Please design the hand nut that locks a drone's folding motor tube. Datum: the hinge pin, measured out along the tube's axis.

The nut runs on a stub made of two shells, one fixed and one on the tube. It must draw them together round the 40 mm carbon tube. The stub has four turns of right-hand thread, 50 × 6 mm with a 60° thread angle, a crest 1.8 mm wide and a 46.4 mm root, with its crest running from 14 to 38 mm. From 46 to 60 mm it tapers from 46.1 to 42.7 mm in diameter. A fixed face stands at 7 mm, and beside it a shoulder of the tube's shell reaches out to 7.5 mm. The edges of the two shells stand 0.3 mm apart. Beyond 60 mm only the tube goes on, and the opened nut slides along it and must stay where it is left.

Stay within 38 mm of the tube's axis, where a second nut works. Full thrust bends the joint with 85 N·m. Gloved hands, spray and grit are normal. 24,000 a year.

Two surfaces do the work: a thread that pulls and a cone that squeezes. They must run true to each other, so the body is moulded in PA6-GF30 and then thread, cone and seal groove are turned in one chucking.

The sleeve reaches from 9 to 70 mm. That is 1.5 mm short of the shoulder. The cone has 0.02 mm of radial play, so it meets the stub's taper with 1.3 mm still to go. At a slope of 0.12 that travel can close the shells by 0.15 mm a side, where their edges meet; this takes up wear. The thread has 0.2 mm of radial play, so the cone does the centring.

Near the outer end a groove holds a 40 × 1.5 mm O-ring. It is squeezed by 0.25 mm on the tube, keeps grit out at that end and stops the opened sleeve from sliding by itself. The mouth has no seal, so thread and taper must be wiped clean before the sleeve is closed.

Six broad ribs with thirty fine ones between them give a gloved hand its grip. Over the ribs the sleeve measures about 58 mm.

The part in CadQuery (millimetres):

```python
"""Lock sleeve."""

import math
import cadquery as cq

LEAST_DRAFT = 0.6
FORK_FACE = 7
CRADLE_END = 60
LOCK_PITCH, LOCK_CREST, LOCK_ROOT, LOCK_GAP = 6, 25, 23.2, 0.2
LOCK_FLAT = 1.8
CONE_START, CONE_SLOPE, TAKE_UP = 46, 0.12, 2  # TAKE_UP is the gap to the fixed face; the shoulder of the tube's shell stops the sleeve after 1.5
SLEEVE_START, SLEEVE_CONE, SLEEVE_LIP = FORK_FACE + TAKE_UP, CONE_START + TAKE_UP + 0.5, CRADLE_END + TAKE_UP + 0.5
SLEEVE_END, SLEEVE_R, SLEEVE_NECK, SLEEVE_FLANGE = 70, 28, 24.5, 26
SLEEVE_WAIST, SLEEVE_LIP_R, SLEEVE_RIBS, SLEEVE_RELIEF = 48, 20.25, 6, 40
WIPER_S = 66
WIPER_GROOVE_R = 21.25
WIPER_GROOVE_W = 2.1


def tan(angle):
    return math.tan(math.radians(angle))


def rib(w, h, x, z0, z1, draft):
    """A rib with its full section at z0, narrowing down to z1 by the draft."""
    less = (z0 - z1) * tan(draft)
    return (
        cq.Workplane("XY", origin=(x, 0, z0))
        .rect(w, h)
        .workplane(offset=z1 - z0)
        .rect(w - 2 * less, h - 2 * less)
        .loft(ruled=True)
    )


def helix_turn(section, pitch, z):
    """A turn of a right-handed thread; its section of (radius, height) stands at z where the angle is 0."""
    path = cq.Wire.makeHelix(pitch, pitch, section[0][0], center=cq.Vector(0, 0, z))
    return cq.Workplane("XZ", origin=(0, 0, z)).polyline(section).close().sweep(path, isFrenet=True)


def vee(r_tip, r_base, flat, flank=30):
    half = flat / 2 + abs(r_base - r_tip) * tan(flank)
    return [(r_tip, -flat / 2), (r_base, -half), (r_base, half), (r_tip, flat / 2)]


def cone_at(s):
    return LOCK_ROOT - 0.15 - (s - CONE_START) * CONE_SLOPE


def sleeve_bore():
    """The sleeve's inside from its mouth on."""
    minor, lip = LOCK_ROOT + LOCK_GAP, SLEEVE_LIP_R
    cone = [(cone_at(SLEEVE_CONE) + 0.02, SLEEVE_CONE), (cone_at(SLEEVE_LIP) + 0.02, SLEEVE_LIP), (lip, SLEEVE_LIP)]
    relief = LOCK_CREST + LOCK_GAP + 0.1
    low, high = WIPER_S - WIPER_GROOVE_W / 2, WIPER_S + WIPER_GROOVE_W / 2
    wiper = [(lip, low), (WIPER_GROOVE_R, low), (WIPER_GROOVE_R, high), (lip, high)]
    return [(minor + 1, SLEEVE_START), (minor, SLEEVE_START + 1), (minor, SLEEVE_RELIEF), (relief, SLEEVE_RELIEF), (relief, SLEEVE_CONE), *cone,
            *wiper, (lip, SLEEVE_END)]


SLEEVE_GROOVE_FLAT = LOCK_FLAT + LOCK_GAP


def make_lock_sleeve():
    outside = [(SLEEVE_FLANGE - 0.6, SLEEVE_END), (SLEEVE_FLANGE, SLEEVE_END - 1), (SLEEVE_FLANGE, SLEEVE_END - 4), (SLEEVE_NECK, SLEEVE_END - 5.5),
               (SLEEVE_NECK + 2, SLEEVE_END - 14), (SLEEVE_R, SLEEVE_WAIST), (SLEEVE_R - 0.75, SLEEVE_START)]
    sleeve = cq.Workplane("XZ").polyline([*sleeve_bore(), *outside]).close().revolve(360, (0, 0, 0), (0, 1, 0))

    # Broad ribs, with fine ones between them
    broad = rib(2.6, 7, SLEEVE_R - 0.3, SLEEVE_WAIST, SLEEVE_START, LEAST_DRAFT)
    fine = rib(2.2, 2, SLEEVE_R - 0.6, SLEEVE_WAIST, SLEEVE_START + 3, LEAST_DRAFT)
    step = 360 / SLEEVE_RIBS
    for k in range(SLEEVE_RIBS):
        sleeve = sleeve.union(broad.rotate((0, 0, 0), (0, 0, 1), k * step))
        for j in range(-2, 3):
            sleeve = sleeve.union(fine.rotate((0, 0, 0), (0, 0, 1), (k + 0.5) * step + 8 * j))

    # the thread is cut after moulding
    section = vee(LOCK_CREST + LOCK_GAP, LOCK_ROOT, SLEEVE_GROOVE_FLAT)
    for s in range(LOCK_PITCH // 2, SLEEVE_RELIEF, LOCK_PITCH):
        sleeve = sleeve.cut(helix_turn(section, LOCK_PITCH, s))
    return sleeve


result = make_lock_sleeve()
```
